An oven door of up to 2 kg rests and turns on this part, which also stops it when open. Take the pivot axis and the door's bearing face, 8.5 mm above the worktop, as datum. The cabinet's front face is 10 mm behind the axis; its bottom flange runs 24 mm back from that face, with its underside 5.5 mm above the bearing face, and is free for joining from 2 mm left of the axis to 32 mm right. Two 4 mm pins, painted after welding, point 3.5 mm down from the door: one on the axis, the other 22 mm from it, standing 22 degrees behind the door's line when shut. The second pin must swing forward freely through 106 degrees and then be stopped, with 35 N at the handle, 303 mm from the axis. The shut door's front is 18 mm ahead of the axis. The number is 200,000 a year.

The stop sets the load: 35 × 303 / 22 = 482 N, pressed by a round pin on the edge of a plate. With 2 mm sheet that is about 240 N per millimetre of edge, so I choose S355, which dents less than mild steel. It is made in a progressive die, tumbled, welded to the cabinet and painted with it.

The plate lies flat under the door, then steps up at 45 degrees to a flange welded under the cabinet. The pivot's hole is 4.4 mm, 0.4 mm over its pin. Paint 0.06 mm thick in the hole and on the pin takes 4 × 0.06 = 0.24 mm, which leaves 0.16 mm of play; in a hole of 4.2 mm the door would bind.

Round the pivot the plate is cut back to a radius of 19.5 mm, which leaves the stop pin 0.5 mm of air as it swings. At 106 degrees the pin meets a horn left standing at the front. The horn is about 7 mm wide at its root, and the pin pushes 2.5 mm further out: 482 × 2.5 / (2 × 7² / 6) gives about 74 MPa. Its root corner is rounded.

The plate's front edge is 25 mm ahead of the axis, so the horn stands 7 mm out in front of the shut door. A hand that wipes the worktop could catch a square corner there, so the horn's free corner beside the pin is rounded to 1.5 mm; the pin still meets straight edge.

The part in CadQuery (millimetres):

```python
"""Lower hinge.

The origin is on the worktop, in the plane of the cabinet's front face, 162 mm right of the pivot's axis.
x runs to the right, y to the rear and z up; the door's bearing face is at z = 8.5.
"""

from math import asin, cos, hypot, radians, sin, sqrt, tan
import cadquery as cq

LEFT = -169
BASE_Z = 14
HINGE_T = 2
SILL = 24
OPEN = 106
PIVOT = (-162, -10)
PIN_D = 4
PIN_PLAY = 0.4  # paint in the hole and on the pin takes 0.24 of it
STOP_R, STOP_ANGLE = 22, 22  # the second pin, which meets the horn
STOP_PIN = (PIVOT[0] + STOP_R * cos(radians(STOP_ANGLE)), PIVOT[1] + STOP_R * sin(radians(STOP_ANGLE)))
LOWER_HINGE_Z = 6.5
BASE_LEFT = -130

top, left, right, front, step = LOWER_HINGE_Z + HINGE_T, LEFT + 3, BASE_LEFT - 1, PIVOT[1] - STOP_R - 3, 6

# strip folded up to the sill at 45 degrees; inside radii are one thickness
upper = [(-4, top), (step, top), (step + BASE_Z - top, BASE_Z), (SILL, BASE_Z)]
mitre = HINGE_T * tan(radians(45 / 2))
lower = [
    (-4, top - HINGE_T),
    (upper[1][0] + mitre, top - HINGE_T),
    (upper[2][0] + mitre, BASE_Z - HINGE_T),
    (SILL, BASE_Z - HINGE_T),
]
strip = cq.Workplane("YZ", origin=(left, 0, 0)).polyline(upper + lower[::-1]).close().extrude(right - left)
for corner, radius in [
    (upper[1], HINGE_T),
    (lower[1], 2 * HINGE_T),
    (upper[2], 2 * HINGE_T),
    (lower[2], HINGE_T),
]:
    middle = ((left + right) / 2, *corner)
    strip = strip.edges(cq.selectors.NearestToPointSelector(middle)).fillet(radius)

plate = (
    cq.Workplane("XY", origin=((LEFT + right) / 2, front / 2, LOWER_HINGE_Z))
    .box(right - LEFT, -front, HINGE_T, centered=(True, True, False))
    .edges("|Z")
    .fillet(3)
)
pivot_hole = (
    cq.Workplane("XY", origin=(*PIVOT, LOWER_HINGE_Z)).circle((PIN_D + PIN_PLAY) / 2).extrude(HINGE_T)
)

# the stop pin swings round outside the plate until it meets the horn, whose root is at near;
# horn_y and horn are the other end of the cut, behind the pin when the door is shut
inside = STOP_R - PIN_D / 2 - 0.5
horn_y = STOP_PIN[1] + PIN_D / 2 + 0.6
swing = radians(STOP_ANGLE - OPEN)
start = swing - asin(PIN_D / 2 / inside)
near = (PIVOT[0] + inside * cos(start), PIVOT[1] + inside * sin(start))
far = (near[0] + 2 * STOP_R * cos(swing), near[1] + 2 * STOP_R * sin(swing))
horn = (PIVOT[0] + sqrt(inside**2 - (horn_y - PIVOT[1]) ** 2), horn_y)
path = (
    cq.Workplane("XY", origin=(0, 0, LOWER_HINGE_Z))
    .moveTo(*near)
    .lineTo(*far)
    .lineTo(right + STOP_R, far[1])
    .lineTo(right + STOP_R, horn_y)
    .lineTo(*horn)
    .threePointArc((PIVOT[0] + inside, PIVOT[1]), near)
    .close()
    .extrude(HINGE_T)
    .edges("|Z")
    .filter(lambda e: hypot(e.Center().x - PIVOT[0], e.Center().y - PIVOT[1]) < STOP_R)
    .fillet(1.5)
)

result = strip.union(plate).cut(pivot_hole).cut(path)

# the horn's free corner stands out in front of the shut door, so it is rounded
tip = (near[0] + (front - near[1]) / tan(swing), front, LOWER_HINGE_Z + HINGE_T / 2)
result = result.edges(cq.selectors.NearestToPointSelector(tip)).fillet(1.5)
```
